This ring holds the window of an underwater lamp that dives to 150 m.

- Datum: the back of the round lamp housing, z = 0, looking out along the beam.
- The housing has an outside thread M28x1 from z 11 to 18. In front of it, the body is 25 mm in diameter.
- A flat glass, 25 mm across and 3 mm thick, rests on the housing's 21 mm land at z 22, round which lies a 1.5 mm O-ring. The glass must be pressed down until it touches the land.
- Water pressure pushes the glass onto the housing, so the ring only supplies the first squeeze.
- A moulded shroud is pushed over the front from z 23 to 27 and glued to the ring; its bore is 27.1 mm, opening to 27.2.
- Leave the 21 mm beam clear.
- Fresh and salt water; opened for service. 2,000 a year.

Pressure works in our favour here, so the ring is a clamp and not a pressure part. I turn it from 6061. It matches the usual metal for such a housing, and a thread in plastic would creep and let the O-ring relax. Bare 6061 pits in salt water, and its fine thread can seize on the housing before the next service, so the ring is anodised all over, 0.02 mm thick, and sealed. The layer grows about 0.01 mm out of each flank of the thread, which takes 0.04 mm off its pitch diameter, so the thread is cut that much wider. It is screwed on with silicone grease, fresh at each service. The grease must stay off the nose, where the shroud is glued.

Inside there are three steps. The M28x1 thread starts at z 12, the bore narrows to 25.1 mm at z 20 to centre the glass, and a lip with a 21 mm opening covers the front from z 25. The lip overlaps the glass by 2 mm all round, directly opposite the seal and just outside the housing's land, so the glass is hardly bent.

Outside, a 31 mm band leaves 1.5 mm of wall over the thread and gives fingers a grip. It tapers to a 27 mm nose from z 23 to 27, which fits the shroud. Between nose and glass the wall is only 0.95 mm. That is the thinnest place, and it carries just the seal's squeeze.

The model, in FreeCAD:

```python
"""Lamp bezel. Its sizes are those after anodising."""

import FreeCAD as App
import Part
from FreeCAD import Vector

LAMP_D = 28
LAMP_LENGTH = 22
LAMP_LAND = 21
LAMP_GLASS_D = 25
LAMP_GLASS_T = 3
BEZEL_D = 31
BEZEL_NOSE = 27
LAMP_FRONT = 27


def half_section(outside, inside):
    """The face of a round piece. Outside and inside are (diameter, z), with z rising."""
    points = [Vector(d / 2, 0, z) for d, z in outside + inside[::-1]]
    return Part.Face(Part.makePolygon(points + points[:1]))


LAMP_THREAD = (LAMP_LENGTH - 11, LAMP_LENGTH - 4)
LAMP_GLASS_FRONT = LAMP_LENGTH + LAMP_GLASS_T
BEZEL_NOSE_LENGTH = 4
BEZEL_STEP = LAMP_FRONT - BEZEL_NOSE_LENGTH
LAMP_BEZEL = ([(BEZEL_D - 0.6, LAMP_THREAD[0] + 1), (BEZEL_D, LAMP_THREAD[0] + 1.3), (BEZEL_D, BEZEL_STEP - 3.5), (BEZEL_NOSE + 0.4, BEZEL_STEP), (BEZEL_NOSE, BEZEL_STEP), (BEZEL_NOSE, LAMP_FRONT - 0.5), (BEZEL_NOSE - 1, LAMP_FRONT)],
              [(LAMP_D, LAMP_THREAD[0] + 1), (LAMP_D, LAMP_THREAD[1] + 2), (LAMP_GLASS_D + 0.1, LAMP_THREAD[1] + 2), (LAMP_GLASS_D + 0.1, LAMP_GLASS_FRONT), (LAMP_LAND, LAMP_GLASS_FRONT), (LAMP_LAND, LAMP_FRONT)])

result = half_section(*LAMP_BEZEL).revolve(Vector(0, 0, 0), Vector(0, 0, 1), 360)
Part.show(result)
```
